- Holds the knotted end of a 0.8 mm braided cord in a prosthetic finger, and takes up its slack: 2 mm either way from the middle setting.
- The cord leaves inward along the axis and pulls with up to 107 N. Its figure-eight knot needs a space 3.1 mm wide and 4 mm deep. No edge may cut it.
- Datum: the mouth of the hole. The hole is 5.8 mm wide down to 8.9 mm, where a step leads into a cone that narrows from 5.2 mm to 4 mm at 9.5 mm. A fixed M3 × 0.5 insert lies from 9.5 to 13.5 mm, with 3.4 mm of width beyond it, down to 16 mm.
- A spring, 4.6 mm inside and 5.4 mm outside, stands on the step at 8.9 mm and pushes outward with about 2 N, to keep the setting.
- Set with a standard hexagon key from the mouth; it may stand 1 mm proud when fully out.
- Sweat. Twenty a year.

Everything lies on one axis, so this is a turned part: a hollow screw with the cord running through it. Free-cutting brass suits such small bores and does not rust in sweat.

The M3 shank is 6.5 mm long with a 1 mm hole for the cord. Backed out by 2 mm, it still has more than 2 mm of full thread in the insert, about four turns. Screwed in by 2 mm, the barrel meets the insert and stops. The thread's relief groove, 2.3 mm across, is the thinnest section: 107 N over 3.4 mm² is 32 MPa.

The barrel is 4.4 mm across, so it passes through the spring, and its 3.1 mm bore is 5.5 mm deep, which leaves 4 mm below the socket for the knot. The 5.4 mm flange bears on the spring and clears the hole.

A 3 mm hexagon socket is broached through the flange. The bore is slightly wider than its flats, so the key drives on the six corners, which is enough for setting. Tumbling takes off the outer burrs, but does not reach into the 1 mm hole. The cord bears on both ends of that hole with up to 107 N, and sharp ends can cut it. Both therefore have a radius of 0.2 mm, and they are polished before the cord goes in.

The model, in FreeCAD:

```python
"""Tensioner. Hollow screw whose barrel holds a cord's knot below the hexagon socket; backing it out takes up the cord.

Z runs outward from the shank's inner end, which lies 14 mm below the hole's mouth at the middle setting.
"""

import math
import FreeCAD as App
import Part
from FreeCAD import Vector

LEAD_IN = 0.4
DRILL_POINT = 118
CUP_BORE = 3.1
CORD_HOLE_D = 1
HOLE_EDGE = 0.2  # radius at both ends of the cord's hole, so that neither cuts the cord
THREAD_D = 3
SHANK_LENGTH = 6.5
RELIEF_D = 2.3
RELIEF_WIDTH = 1.1
BARREL_D, BARREL_LENGTH, FLANGE_D, FLANGE_THICK, FLANGE_EDGE, KNOT_ROOM = 4.4, 5, 5.4, 1.5, 0.2, 5.5
SOCKET_FLATS = 3  # through the flange, for a 3 mm hexagon key, ISO 2936
TENSIONER_LENGTH = SHANK_LENGTH + BARREL_LENGTH + FLANGE_THICK


def cone_depth(d):
    return d / 2 / math.tan(math.radians(DRILL_POINT / 2))


hole, shank, relief, barrel, flange, bore = (d / 2 for d in (CORD_HOLE_D, THREAD_D, RELIEF_D, BARREL_D, FLANGE_D, CUP_BORE))
neck, shoulder, floor = SHANK_LENGTH - RELIEF_WIDTH, SHANK_LENGTH + BARREL_LENGTH, TENSIONER_LENGTH - KNOT_ROOM

# Rounding between the cord's hole and the drill point's cone
end = floor - cone_depth(CUP_BORE - CORD_HOLE_D)
slope = math.radians(DRILL_POINT / 2)
tangent = HOLE_EDGE * math.tan(slope / 2)
on_cone = Vector(hole + tangent * math.sin(slope), 0, end + tangent * math.cos(slope))
on_arc = Vector(hole + HOLE_EDGE * (1 - math.cos(slope / 2)), 0, end - tangent + HOLE_EDGE * math.sin(slope / 2))
on_hole = Vector(hole, 0, end - tangent)

# Rounding at the hole's inner end
hole_start = Vector(hole, 0, HOLE_EDGE)
inner_arc = Vector(hole + HOLE_EDGE * (1 - math.sqrt(0.5)), 0, HOLE_EDGE * (1 - math.sqrt(0.5)))
inner_end = Vector(hole + HOLE_EDGE, 0, 0)

outside = Part.makePolygon([
    inner_end,
    Vector(shank - LEAD_IN, 0, 0),
    Vector(shank, 0, LEAD_IN),
    Vector(shank, 0, neck),
    Vector(relief, 0, neck),
    Vector(relief, 0, SHANK_LENGTH),
    Vector(barrel - FLANGE_EDGE, 0, SHANK_LENGTH),
    Vector(barrel, 0, SHANK_LENGTH + FLANGE_EDGE),
    Vector(barrel, 0, shoulder),
    Vector(flange, 0, shoulder),
    Vector(flange, 0, TENSIONER_LENGTH - FLANGE_EDGE),
    Vector(flange - FLANGE_EDGE, 0, TENSIONER_LENGTH),
    Vector(bore, 0, TENSIONER_LENGTH),
    Vector(bore, 0, floor),
    on_cone,
])
section = Part.Wire(outside.Edges + [
    Part.Arc(on_cone, on_arc, on_hole).toShape(),
    Part.LineSegment(on_hole, hole_start).toShape(),
    Part.Arc(hole_start, inner_arc, inner_end).toShape(),
])
tensioner = Part.Face(section).revolve(Vector(0, 0, 0), Vector(0, 0, 1), 360)

corner_radius = SOCKET_FLATS / 2 / math.cos(math.radians(30))
corners = [Vector(corner_radius * math.cos(math.radians(60 * i)), corner_radius * math.sin(math.radians(60 * i)), shoulder) for i in range(6)]
socket = Part.Face(Part.makePolygon(corners + corners[:1])).extrude(Vector(0, 0, FLANGE_THICK))

result = tensioner.cut(socket).removeSplitter()
Part.show(result)
```
